An air cylinder swings on this bracket, which is screwed to its rear. Datum: the cylinder's flat rear face; plus is away from it.
- Rear face: 64 mm square with 3 mm corner bevels; three sides are sunk by 3 mm over a 34 mm wide floor with 45° flanks, and the fourth carries a ridge. Don't overhang it. Four M8 threads on a 50 mm square, 15 mm deep.
- A Ø55 recess, 1.5 mm deep, centres the bracket. Flush with its floor lies the outer face of an end plate that the piston strikes with 9 kN; back it over Ø32 with 0.04 mm of squeeze.
- Pivot pin: Ø14 d9, crossing the cylinder's axis at +28 mm
- Machine lug on the pin: 22 mm wide, 16 mm end radius, 15° swing each way
- Ø30 washers outside; at most 46 mm over the bearing faces
- Pull 1,649 N, push 1,963 N
- 20,000 a year

Two ears on a plate would be mostly chips if milled from a block, so this is sand-cast iron, which also makes a good greased bearing for a steel pin without bushes.

The plate is 7 mm thick and follows the cylinder's lobed outline, sunk on all four sides. The ears have R14 ends and blend into it with R3. They are cast with 1.5 mm of stock, then milled to a 22.3 mm gap and 43.8 mm overall, which leaves each 10.75 mm thick. Milling stops 1 mm above the plate, so the cutter for the ears stays off it. The lug's end still clears that level by 28 − 8 − 16 = 4 mm.

Both eyes are reamed in line to 14 mm. Under 1,963 N each bears 982 / (14 × 10.75) = 6.5 MPa.

Below, a Ø54.9 spigot centres the part. A Ø32 pad stands 1.54 mm high, held to ±0.02 mm, and presses on the end plate where the piston strikes. The screw holes are Ø9.

CAD program (FreeCAD, mm):

```python
"""Clevis."""

import FreeCAD as App
import Part
from FreeCAD import Vector
from math import cos, radians, sin, tan

EDGE = 0.3
SIDE = 64
CORNER = 3
SINK, SINK_W = 3, 34  # all four faces are sunk between the corner lobes, with 45 degree flanks
BOLT_PITCH = 50  # four M8 screws on a 50 square hold the clevis to the cylinder
RECESS_D, RECESS_H = 55, 1.5  # rear recess, which centres the clevis
STOP_D = 32
BASE_T = 7
PIVOT = 28  # rear face to pin
EAR_R, EARS_OUT, EARS_GAP = 14, 43.8, 22.3  # 44 -0.1/-0.3 over the ears; the gap takes a 22 wide bracket
EAR_FOOT, EAR_STOCK, EAR_ROOT_R = 8, 1.5, 0.5  # the ears are milled down to EAR_FOOT, which leaves a ledge
CAST_DRAFT, CAST_R, CAST_CORNER_R, CAST_EDGE_R = 1, 3, 1.2, 0.8
SPIGOT_D, SPIGOT_H = RECESS_D - 0.1, 1.2
PAD_D, PAD_NIP = STOP_D, 0.04  # backs the rear plate where the piston strikes; the screws spring the plate onto its step by the nip
BOLT_CLEAR = 9
PIN_D = 14
HALF = SIDE / 2
PAD_H = RECESS_H + PAD_NIP


def lobed_square(z):
    """The outline that body and clevis share, with rounded corners, drawn in by the draft at height z."""
    floor = HALF - SINK
    side = [
        Vector(HALF, CORNER - HALF, 0),
        Vector(HALF, -SINK_W / 2 - SINK, 0),
        Vector(floor, -SINK_W / 2, 0),
        Vector(floor, SINK_W / 2, 0),
        Vector(HALF, SINK_W / 2 + SINK, 0),
        Vector(HALF, HALF - CORNER, 0),
    ]
    points = []
    for _ in range(4):
        points += side
        side = [Vector(-p.y, p.x, 0) for p in side]

    inset = z * tan(radians(CAST_DRAFT))
    arcs = []
    for i, p in enumerate(points):
        back = (points[i - 1] - p).normalize()
        ahead = (points[(i + 1) % len(points)] - p).normalize()
        half_angle = back.getAngle(ahead) / 2
        bisector = (back + ahead).normalize()
        centre = p + bisector * (CAST_CORNER_R / sin(half_angle)) + Vector(0, 0, z)
        length = CAST_CORNER_R / tan(half_angle)
        # Outer corners get tighter towards the top, inner corners wider
        convex = ahead.cross(back).z > 0
        radius = CAST_CORNER_R - inset if convex else CAST_CORNER_R + inset
        foot = p + Vector(0, 0, z)
        start = centre + (foot + back * length - centre) * (radius / CAST_CORNER_R)
        end = centre + (foot + ahead * length - centre) * (radius / CAST_CORNER_R)
        arcs.append((start, centre - bisector * radius, end))

    edges = []
    for i, arc in enumerate(arcs):
        edges.append(Part.Arc(*arc).toShape())
        edges.append(Part.LineSegment(arc[2], arcs[(i + 1) % len(arcs)][0]).toShape())
    return Part.Wire(edges)


def deck_face(shape):
    """The flat top of the base plate, around the ears."""
    return [f for f in shape.Faces if abs(f.CenterOfMass.z - BASE_T) < 1e-3][0]


def clevis_casting():
    """Base plate and ears as they leave the sand, from the mounting face z = 0 up. The pin lies along X."""
    draft = radians(CAST_DRAFT)
    top = PIVOT + EAR_R
    tangent = (EAR_R * cos(draft), PIVOT + EAR_R * sin(draft))
    root = tangent[0] + tangent[1] * tan(draft)
    inner, outer, lean = EARS_GAP / 2 - EAR_STOCK, EARS_OUT / 2 + EAR_STOCK, top * tan(draft)

    left = Vector(-HALF, -tangent[0], tangent[1])
    right = Vector(-HALF, tangent[0], tangent[1])
    flanks = Part.makePolygon([left, Vector(-HALF, -root, 0), Vector(-HALF, root, 0), right])
    crown = Part.Arc(right, Vector(-HALF, 0, top), left).toShape()
    profile = Part.Face(Part.Wire(flanks.Edges + [crown])).extrude(Vector(SIDE, 0, 0))

    ears = []
    for side in (1, -1):
        points = [
            Vector(side * (inner - lean), -HALF, 0),
            Vector(side * (outer + lean), -HALF, 0),
            Vector(side * outer, -HALF, top + 1),
            Vector(side * inner, -HALF, top + 1),
        ]
        slab = Part.Face(Part.makePolygon(points + points[:1])).extrude(Vector(0, SIDE, 0))
        ears.append(profile.common(slab))

    base = Part.makeLoft([lobed_square(0), lobed_square(BASE_T)], True, True)
    casting = base.multiFuse(ears).removeSplitter()

    deck = deck_face(casting)
    feet = [w for w in deck.Wires if not w.isSame(deck.OuterWire)]
    casting = casting.makeFillet(CAST_R, [edge for foot in feet for edge in foot.Edges])
    return casting.makeFillet(CAST_EDGE_R, deck_face(casting).OuterWire.Edges)


# Spigot, and the pad on it
spigot = Part.makeCylinder(SPIGOT_D / 2, SPIGOT_H, Vector(0, 0, -SPIGOT_H))
spigot = spigot.makeChamfer(EDGE, [e for e in spigot.Edges if abs(e.CenterOfMass.z + SPIGOT_H) < 1e-3])
pad = Part.makeCylinder(PAD_D / 2, PAD_H, Vector(0, 0, -PAD_H))
clevis = clevis_casting().multiFuse([spigot, pad]).removeSplitter()

# The gap and the ears' outer faces
cuts = []
for x in (-(EARS_OUT + EARS_GAP) / 2, 0, (EARS_OUT + EARS_GAP) / 2):
    box = Part.makeBox(EARS_GAP, SIDE, SIDE, Vector(x - EARS_GAP / 2, -HALF, EAR_FOOT))
    roots = [e for e in box.Edges if abs(e.CenterOfMass.z - EAR_FOOT) < 1e-3 and abs(e.CenterOfMass.y) < 1e-3]
    cuts.append(box.makeFillet(EAR_ROOT_R, roots))
clevis = clevis.cut(cuts)

holes = [Part.makeCylinder(PIN_D / 2, EARS_OUT, Vector(-EARS_OUT / 2, 0, PIVOT), Vector(1, 0, 0))]
for side in (1, -1):
    holes.append(Part.makeCone(PIN_D / 2 + EDGE, PIN_D / 2, EDGE, Vector(side * EARS_OUT / 2, 0, PIVOT), Vector(-side, 0, 0)))
for x in (-BOLT_PITCH / 2, BOLT_PITCH / 2):
    for y in (-BOLT_PITCH / 2, BOLT_PITCH / 2):
        holes.append(Part.makeCylinder(BOLT_CLEAR / 2, BASE_T + 2, Vector(x, y, -1)))

result = clevis.cut(holes).removeSplitter()
Part.show(result)
```
